- What it does: carries a customer's sensor of up to 3 kg inside the nose of a survey drone.
- Datum: nose tip; y aft, x from the centreline. The sensor mounts in the plane of x and y.
- Sensor: centred at y 165, four M4 screws on a 110 mm circle at 45° to the centreline, 64 mm clear in the middle.
- Sensor supply: a round 12 mm socket at x 80, y 200.
- Fuselage sides, inside their seam tape, at this height: x ±71 at y 70, ±107 at y 165, ±117 at y 225. These are the only structure within reach.
- Load: the sensor at 4 g, 120 N downward.
- Dew and dust, -10 to 45 °C.
- 60 a year.

The load is 120 N in the middle of a bay some 213 mm wide, with only the fuselage sides to hold it. A flat plate that spans from side to side does this without brackets. Plywood is light and stiff for its weight and bonds well along its edge. The laser cuts the curved outline and every hole in one go, and varnish keeps dew out.

The plate is 4 mm thick. Each side carries 60 N, 68 mm outside the nearest screws, so the middle sees 4.1 N m. Beside the 64 mm hole 91 mm of width remain: 4,080/(91 × 4²/6) = 17 MPa. Birch plywood bears that along its face grain, but three plies bear only about 10 MPa across it, so the plate must be cut with the face grain running from side to side.

It runs from y 70 to y 225, so each bonded edge is about 160 mm long. Over both, 120/(2 × 160 × 4) is only 0.1 MPa in the epoxy.

The M4 screws pass 4.5 mm holes, and the supply socket sits in a 12.2 mm one.

The part in CadQuery (millimetres):

```python
"""Payload plate."""

import math
import cadquery as cq

BOND, FILM = 0.2, 0.15  # play of a bonded seat; epoxy line under a skin
DRAFT = 3
TAPE = 0.3
HULL_WALL = 1.3

# place, half width and height above the chine
HULL_ROWS = [(0, 0, 0), (10, 26, 37), (45, 57, 80), (100, 88, 110), (180, 112, 133), (250, 121, 139),
             (300, 124, 139), (340, 125, 136), (400, 125, 128), (470, 123, 118), (560, 121, 106), (680, 120, 96),
             (780, 119, 93), (870, 117, 91), (935, 113, 88), (955, 110, 86),
             (1000, 100, 80), (1038, 80, 66), (1065, 46, 41), (1075, 0, 0)]
HULL_FULLNESS = 2.2
THICK_PLY = 4
PAYLOAD_Z = 5
PAYLOAD_Y, PAYLOAD_SPAN, PAYLOAD_SOCKET = 165, (70, 225), (80, 200)
ROUND_PLUG_D = 12


def faired(rows):
    """A smooth function through rows (place, sizes...) that never overshoots them."""
    places = [r[0] for r in rows]
    rates = [[(v - u) / (b[0] - a[0]) for u, v in zip(a[1:], b[1:])] for a, b in zip(rows, rows[1:])]
    slopes = [rates[0], *([2 * p * q / (p + q) if p * q > 0 else 0 for p, q in zip(a, b)] for a, b in zip(rates, rates[1:])), rates[-1]]

    def sizes(place):
        k = min(max(sum(p <= place for p in places) - 1, 0), len(rows) - 2)
        h = places[k + 1] - places[k]
        t = (place - places[k]) / h
        return [(1 + 2 * t) * (1 - t) ** 2 * a + t * (1 - t) ** 2 * h * p + t * t * (3 - 2 * t) * b + t * t * (t - 1) * h * q
                for a, b, p, q in zip(rows[k][1:], rows[k + 1][1:], slopes[k], slopes[k + 1])]
    return sizes


def round_ended(rows):
    """The same for a body whose rows close to nothing at both ends, where it is domed."""
    def angle(y):
        return math.acos(min(max(1 - 2 * (y - rows[0][0]) / (rows[-1][0] - rows[0][0]), -1), 1))
    sizes = faired([(angle(r[0]), *r[1:]) for r in rows])
    return lambda y: sizes(angle(y))


def spread(first, last, count):
    return [first + (last - first) * k / (count - 1) for k in range(count)]


hull_sizes = round_ended(HULL_ROWS)


def arch(t, half, high, fullness):
    """A point of a full, drafted half oval; t runs from 0 to 1."""
    c, s = math.cos(math.pi * t), math.sin(math.pi * t)
    r = (abs(c) ** fullness + abs(s) ** fullness) ** (-1 / fullness)
    return half * r * c * (1 - math.radians(DRAFT) * r * s), high * r * s


def hull_spot(y, t):
    x, z = arch(t, *hull_sizes(y), HULL_FULLNESS)
    return x, y, z


def below(u, t, inset):
    """The point inset under the surface."""
    a = [p - q for p, q in zip(hull_spot(u + 0.01, t), hull_spot(u - 0.01, t))]
    b = [p - q for p, q in zip(hull_spot(u, t + 0.001), hull_spot(u, t - 0.001))]
    normal = [a[i - 2] * b[i - 1] - a[i - 1] * b[i - 2] for i in range(3)]
    return [p - inset * n / math.copysign(math.hypot(*normal), normal[2]) for p, n in zip(hull_spot(u, t), normal)]


def sunk(station, t, inset):
    """The same, kept in the plane of its station."""
    u = station
    x, y, z = below(u, t, inset)
    for _ in range(3):
        u += station - y
        x, y, z = below(u, t, inset)
    return x, station, z


def on_circle(d, count=4, start=45):
    return [(d / 2 * math.cos(a), d / 2 * math.sin(a)) for a in (math.radians(start + 360 * k / count) for k in range(count))]


LINING = HULL_WALL + FILM  # depth of what is bonded inside the shells

edge = []
for y in spread(*PAYLOAD_SPAN, 8):
    t = math.asin(PAYLOAD_Z / hull_sizes(y)[1]) / math.pi
    edge.append((sunk(y, t, LINING + TAPE + FILM)[0], y))
other = [(-x, y) for x, y in edge[::-1]]

result = (
    cq.Workplane("XY")
    .spline(edge, parameters=list(range(len(edge))))
    .lineTo(*other[0])
    .spline(other, parameters=list(range(len(other))))
    .close()
    .pushPoints([(0, PAYLOAD_Y)])
    .circle(64 / 2)
    .pushPoints([(x, PAYLOAD_Y + y) for x, y in on_circle(110)])
    .circle(4.5 / 2)
    .pushPoints([PAYLOAD_SOCKET])
    .circle((ROUND_PLUG_D + BOND) / 2)
    .extrude(-THICK_PLY)
)
```
